The low box round a transport robot's front wheels is open at the rear; this cover closes it and comes off for service. Taking the robot's centre line and the floor as datum, the opening lies between two skirt edges at y ±155 and runs from 18 to 223 mm above the floor. The only support is the rear edge of a deck, 15 mm thick, with M4 threads at y ±110 and 215.5 mm up. The lifting arms start 13 mm behind that edge and move sideways, with 3 mm cables in between. It carries no load beyond stray knocks and daily wiping. Two are made each year.

With no load to carry, a flat sheet hung by its top edge will do: 2 mm 5052-H32, laser-cut and powder coated, with no bends.

It is 309 mm wide, which leaves a 0.5 mm seam at each skirt edge, and 205 mm high, the full height of the opening. The corners are rounded by 2 mm so that they do not scratch hands during service.

Two 4.5 mm holes take the M4 screws. Their centres lie 7.5 mm below the top edge, in the middle of the deck's thickness. The 2 mm sheet leaves 11 mm to the arms, enough for the screw heads and the cables. With the robot raised and the two screws out, the cover drops away.

The model, in OpenSCAD:

```openscad
// Nose back.

$fn = 96;

PANEL_T = 2;
SEAM = 0.5;
NOSE_X = [-53, 129];
NOSE_HALF = 205;
NOSE_Z = [18, 223];
NOSE_DECK_T = 15;
NOSE_RETURN = 50;
NOSE_SCREW_Y = [-110, 110];
NOSE_UNDER = NOSE_Z[1] - NOSE_DECK_T;
CLEAR_M4 = 4.5;
eps = 0.01;

NOSE_EDGE_Z = NOSE_UNDER + NOSE_DECK_T / 2;

half = NOSE_HALF - NOSE_RETURN - SEAM;

module window(x0, x1, y0, y1, radius) {
    translate([x0, y0])
        offset(r = radius) offset(delta = -radius)
            square([x1 - x0, y1 - y0]);
}

module back() {
    translate([NOSE_X[1] - PANEL_T, 0, 0])
        rotate([90, 0, 90])
            difference() {
                linear_extrude(PANEL_T)
                    window(-half, half, NOSE_Z[0], NOSE_Z[1], 2);
                for (y = NOSE_SCREW_Y)
                    translate([y, NOSE_EDGE_Z, -eps])
                        cylinder(d = CLEAR_M4, h = PANEL_T + 2 * eps);
            }
}

back();
```
